A 260 g touchscreen sits in a window in an 8 mm thick front panel. Its bezel rests on the panel's front, so finger pressure needs no further support. Something must keep it from falling out forwards when the machine is carried or knocked: allow 26 N in all, shared by four equal parts, 400 a year.

Each part is fixed at an M3 threaded hole in the back of the screen. Measured from that hole:

- the window's edge is 6 mm outward, and the panel's flat back continues beyond it;
- the screen's back around the hole is level with the panel's back;
- the screen's deeper housing starts 9 mm inward;
- a sheet flange starts 37 mm outward.

The space is dry, indoors and inside a closed hood.

With both surfaces level, a flat tab can bridge them and no bend is needed. I laser-cut it from 1.5 mm 5052 sheet and tumble off the burrs.

The tab is 22 × 12 mm with 2 mm corner radii. Its 3.4 mm hole for the M3 screw is off centre: 6 mm of tab lies inward and 16 mm outward. The short end rests on the screen and clears its housing by 3 mm. The long end overlaps the panel by 10 mm, so it still holds if it turns a little.

Each clamp takes 6.5 N at the window's edge, 6 mm from the screw, which makes 39 N mm. Across the hole, 8.6 mm of width remains, with a section modulus of 8.6 × 1.5² / 6 = 3.2 mm³. The stress is about 12 MPa, far below what this sheet bears.

The part in build123d (millimetres):

```python
"""Screen clamp. Screwed to the screen's back, it bears on the hood front"""

from build123d import *

SHEET_T = 1.5
CLEARANCE = {3: 3.4, 4: 4.5, 5: 5.5}

with BuildPart() as p:
    with BuildSketch():
        with Locations((5, 0)):
            RectangleRounded(22, 12, 2)
        Circle(CLEARANCE[3] / 2, mode=Mode.SUBTRACT)
    extrude(amount=SHEET_T)

result = p.part
```
